Where a servo's lead leaves the case we want a part that grips it, takes pulls and keeps sharp bends away from the wall. The lead is flat: three cores side by side, each 1.1 mm across. The end wall is 1.1 mm thick. Its notch is 5 mm wide and 3.6 mm high, centred on the lead and open at the top until the other half of the case closes it. The sides of the notch lean in by 3° toward the bottom.

Inside, a circuit board lies 2.7 mm above the lead's axis. Outside, no more than 4 mm may stand out from the wall, and the lead may be bent any way. Damp air, no immersion, 0 to 45 °C; 200,000 a year. It is threaded onto the lead before the plug goes on.

A pull on the lead should end against the wall and not at the solder joints. Inside the wall I put a flange of 6.2 x 4.2 mm, 1.1 mm thick. It is larger than the notch on every side and still passes under the board.

The neck fills the notch and is 0.2 mm oversize above and below, so the closed case squeezes it onto the lead. The slot through it is 3.1 x 0.9 mm for a lead of 3.3 x 1.1, which adds grip. The leaning sides of the notch press it a little more.

Outside, a second flange of the same size lies against the wall, so the grommet can't be pushed in. From the wall a sleeve of 5.2 x 2.7 mm runs on for 3.4 mm, the last 2.3 mm of it clear of this flange, and spreads the bend. Its end is rounded.

All this needs a material that yields, so it is TPE, injection moulded. The mould parts through the lead's plane, and a side core forms the slot.

CAD program (build123d, mm):

```python
"""Grommet. About the lead's axis, x = 0 on the case's end wall."""

from build123d import *

LOWER_SEAM = 5.9
EDGE_R = 0.6
WALL = 1.1
GAP = 0.05
LEAD_Z, CORE_D = 4.1, 1.1
FLANGE_W, FLANGE_H, FLANGE_T, SLEEVE_W, SLEEVE_H, SLEEVE_L, SLEEVE_R = 6.2, 4.2, 1.1, 5.2, 2.7, 3.4, 1.2
NECK_W, NECK_H = 5, 2 * (LOWER_SEAM - LEAD_Z)  # the notch in the bottom cover
GRIP = 0.2  # the neck stands so far into each seat, and the slot is so much smaller than the lead
UP = (Align.CENTER, Align.CENTER, Align.MIN)


def neck(x0, x1, above, below=0.0, lean=0.0):
    """The notch for the grommet from x0 to x1 about the lead's axis, made higher above and below; its sides may lean in from the seam down."""
    with BuildPart() as part:
        with Locations(((x0 + x1) / 2, 0, -NECK_H / 2 - below)):
            Box(x1 - x0, NECK_W, NECK_H + above + below, align=UP)
        if lean:
            draft(part.faces().filter_by(Axis.Y), Plane((0, 0, NECK_H / 2), z_dir=(0, 0, -1)), lean)
        fillet(part.edges().filter_by(Axis.X).group_by(Axis.Z)[0], EDGE_R)
    return part.part


with BuildPart() as grommet:
    with BuildSketch(Plane.YZ):
        RectangleRounded(SLEEVE_W, SLEEVE_H, SLEEVE_R)
    extrude(amount=SLEEVE_L, taper=1)
    fillet(grommet.edges().group_by(Axis.X)[-1], EDGE_R)
    with BuildSketch(Plane.YZ, Plane.YZ.offset(-WALL - GAP - FLANGE_T)):
        RectangleRounded(FLANGE_W, FLANGE_H, EDGE_R)
    extrude(amount=FLANGE_T)
    add(neck(-WALL - GAP, 0, GRIP, GRIP))
    with BuildSketch(Plane.YZ):
        SlotOverall(3 * CORE_D - GRIP, CORE_D - GRIP)
    extrude(amount=SLEEVE_L, both=True, mode=Mode.SUBTRACT)

result = grommet.part
```
